Twelve large screws hold each end of a robot's lower arm, sunk in a machined round seat on its outer side. A removable cover has to keep dirt off the screw heads and off a grease plug behind them.

- Seat: flat, 244 mm across, upright in use.
- Counterbores of the screws reach out to 230 mm diameter; the heads end 1 mm below the seat.
- A round pocket of 160 mm lies in the middle.
- Three M6 threads in the seat on a 210 mm circle, evenly spaced, for button-head screws.
- It must stand a push of 200 N in the middle.
- Oil mist and dust; the grease is sealed elsewhere.
- Two per robot, 300 a year.

Since the screw heads lie below the seat, the cover can be a flat disc with no dish. I make it 240 mm across: 2 mm smaller than the seat all round, so it drops in, and 5 mm past the counterbores, so it closes them.

It is laser cut from 2 mm DC01 sheet and painted. Over the 160 mm pocket, 200 N in the middle bends a disc of that thickness by about 0.4 mm, and nothing stands up behind it to touch. Three 6.6 mm holes on the 210 mm circle take the M6 screws. It has no gasket, because it only has to keep dirt out.

CAD program (FreeCAD, mm):

```python
"""Bolt cap."""

import FreeCAD as App
import Part
from FreeCAD import Vector
from math import cos, radians, sin

CLEAR = {3: 3.4, 4: 4.5, 5: 5.5, 6: 6.6, 8: 9, 10: 11, 12: 13.5, 16: 17.5, 20: 22}
CAP_D = 240
CAP_T = 2
CAP_CIRCLE = 210


def polar(r, angle, at=(0, 0)):
    return at[0] + r * cos(radians(angle)), at[1] + r * sin(radians(angle))


def bolt_circle(d, count, start=0, at=(0, 0)):
    return [polar(d / 2, start + 360 * k / count, at) for k in range(count)]


def make_bolt_cap():
    cap = Part.makeCylinder(CAP_D / 2, CAP_T)
    holes = [Part.makeCylinder(CLEAR[6] / 2, CAP_T, Vector(x, y, 0)) for x, y in bolt_circle(CAP_CIRCLE, 3)]
    return cap.cut(holes)


result = make_bolt_cap()
Part.show(result)
```
